- The pane over a toy robot's lit face. It should look dark when the lamps are off and let the eyes and the smile shine through.
- Datum: the foremost point of the face; depth counts backward from it. The face is a sphere of radius 500.
- Opening in the head: corners (±27.5, −26.2), (±39.5, −13.5), (±39.5, 15) and (±28, 26.8), rounded with radius 11.
- The head's rim holds the pane from the front, 2.0 mm behind the face's surface. Round the pane's edge the head has only ribs and screw bosses. At the pane, two ribs above stand 1.75 mm outside the opening and two below 2.35 mm; on the slanted corners a boss stands 1.97 mm outside it at each lower one and 2.13 mm at each upper one.
- Behind: the fronts of the lit pixels lie flat at depth 4.3, out to 25.6 mm from the middle. A plate that follows the pane's whole back, open only where the pixels pass through it, presses it forward.
- Load: a child's hand, 50 N.
- Number: 30,000 a year.

Light has to pass and a hand has to be borne, so the pane is tinted polycarbonate, moulded between polished halves.

It follows the face's curve, so it sits evenly 2 mm behind the surface. The curve also sets the greatest thickness. At the outermost pixel corner, 25.6 mm from the middle, the pane has fallen back by 25.6² / 993 = 0.66 mm. That leaves 4.3 − 2.0 − 0.66 = 1.6 mm in front of the pixels. I take 1.5 mm all over; an even thickness also keeps the view free of distortion.

The edge reaches 1.6 mm under the head's rim, with 1.75 − 1.6 = 0.15 mm of play below the upper ribs. The bosses leave 0.37 mm at the lower corners and 0.53 mm at the upper ones; as these slant at about 45°, the pane can shift sideways by (0.37 + 0.53) / (2 × cos 45°) = 0.6 mm at most, and 1.0 mm of it stays under the rim. Clamped between rim and plate it needs no clips or glue, which would show through. The plate behind it takes most of a hand's push.

CAD program (FreeCAD, mm):

```python
"""Window. The front is toward -y and z is up; the face's foremost point lies at (0, -38.7, 0)."""

import FreeCAD as App
import Part
from FreeCAD import Vector

WALL = 2.0
FACE_Y, FACE_R = -38.7, 500.0  # the face bulges as a sphere
WINDOW_CORNERS, WINDOW_CORNER_R = [(27.5, -26.2), (39.5, -13.5), (39.5, 15), (28, 26.8)], 11.0
WINDOW_LAP = 1.6
WINDOW_THICK = 1.5
GRID_Y = -32.2


def both_sides(half):
    """An outline from its +x half."""
    return [*half, *((-x, z) for x, z in reversed(half))]


def outline(points, y, radius, more=0.0):
    """A polygon of (x, z) points at y; radius rounds all corners; more offsets it."""
    corners = [Vector(x, y, z) for x, z in points]
    arcs = []
    for i, corner in enumerate(corners):
        back = (corners[i - 1] - corner).normalize()
        ahead = (corners[(i + 1) % len(corners)] - corner).normalize()
        inward = (back + ahead).normalize()
        centre = corner + inward * (radius / inward.cross(ahead).Length)
        scale = (radius + more) / radius
        start, end = (
            centre + (corner + side * (centre - corner).dot(side) - centre) * scale
            for side in (back, ahead)
        )
        arcs.append((start, centre - inward * (radius + more), end))

    edges = []
    for i, (start, middle, end) in enumerate(arcs):
        edges.append(Part.Arc(start, middle, end).toShape())
        edges.append(Part.LineSegment(end, arcs[(i + 1) % len(arcs)][0]).toShape())
    return Part.Face(Part.Wire(edges))


def face_sphere(behind):
    """All that lies more than so far behind the face."""
    return Part.makeSphere(FACE_R - behind, Vector(0, FACE_Y + FACE_R, 0))


def window_outline(more=0.0):
    return outline(both_sides(WINDOW_CORNERS), GRID_Y, WINDOW_CORNER_R, more)


window = window_outline(WINDOW_LAP).extrude(Vector(0, -10, 0))
window = window.common(face_sphere(WALL + 0.02))
result = window.cut(face_sphere(WALL + WINDOW_THICK))
Part.show(result)
```
